Inside a robot's forearm this part takes the turning of a belt pulley at the rear to a small pinion at the wrist, while another shaft, 9.5 mm thick, turns inside it. From its rear end, the pulley sits at 0 to 10 mm and has a 16 mm bore with a flat 7.3 mm from the axis. Ball bearings, 17x26x5, stand at 18 to 23 and 690 to 695 mm. The pinion's 13.5 mm shank reaches back to 680 mm. The rear bearing locates the assembly; the front one must allow for heat. Torque peaks at 4.3 N m, speed at 600 rpm. One goes into each of 1,000 robots a year.

A shaft within a shaft calls for tube, and drawn tube of 42CrMo4, 19.05 mm outside and 12.7 inside, needs work only at its ends. It clears the inner shaft by 1.6 mm all round. Over 670 mm between bearings its first whirling speed is near 6,000 rpm, ten times what it runs at, and 4.3 N m twists it by 0.2°.

Each end is turned with the tube held through the lathe's spindle. At the rear are the pulley's 16 mm seat with its milled flat and a firm 17 mm bearing seat against a shoulder. A 0.5 mm chamfer would leave that shoulder a face only 0.5 mm high and 18 mm across, where the bearing asks for 19 mm and its ring's own chamfer may take up 0.6 mm. So the edge is left sharp, merely deburred, which gives the full 1 mm.

At the front the bore is opened to 13.5 mm for the pinion, which is pressed in. That swells the thin wall, so the bearing seat outside is turned slightly small, to 16.98 mm, and ends up as a sliding fit. The shoulder there, left sharp as well, stops 0.5 mm short of the ring, which leaves room for the tube to grow.

The model, in CadQuery:

```python
"""Axis 5 shaft, along z with its rear end at -95: levels here are the brief's less 95."""

import cadquery as cq

CHAMFER = 0.5
GRIP, GLIDE = 0.006, 0.01  # on a bearing's rings and a wheel's pilot: about the middle of k5 on shafts and of K7 in bores; of g6 where a ring slides
LONG_FLOAT = 0.5
GEAR_SEAM = -72
PULLEY_LEVELS = (-95, -106)
WRIST_FACE = 600
SHAFT_5_FLAT = (7.3, PULLEY_LEVELS[0], -85)  # height, start, end

start, end = PULLEY_LEVELS[0], 601
shoulder = WRIST_FACE - 5 - LONG_FLOAT
rear_seat = 16.02 / 2
bearing_seat = (17 + GRIP) / 2
tube = 19.05 / 2
front_seat = (17 - 2 * GLIDE) / 2  # the pressed pinion swells the front seat to a sliding fit
bore = 12.7 / 2
front_bore = 13.5 / 2

# (radius, level) along the outside, then back along the bore
profile = [
    (rear_seat - CHAMFER, start),
    (rear_seat, start + CHAMFER),
    (rear_seat, -85),
    (bearing_seat, -85),
    (bearing_seat, GEAR_SEAM),
    (tube, GEAR_SEAM),  # the tube's edges stay sharp, as the rear bearing needs the whole shoulder
    (tube, shoulder),
    (front_seat, shoulder),
    (front_seat, end - CHAMFER),
    (front_seat - CHAMFER, end),
    (front_bore + CHAMFER, end),
    (front_bore, end - CHAMFER),
    (front_bore, 584),
    (bore, 584),
    (bore, start + CHAMFER),
    (bore + CHAMFER, start),
]
shaft = cq.Workplane("XZ").polyline(profile).close().revolve(360, (0, 0, 0), (0, 1, 0))

height, flat_start, flat_end = SHAFT_5_FLAT
flat = (
    cq.Workplane("XY", origin=(height, 0, flat_start))
    .box(20, 60, flat_end - flat_start, centered=(False, True, False))
)

result = shaft.cut(flat)
```
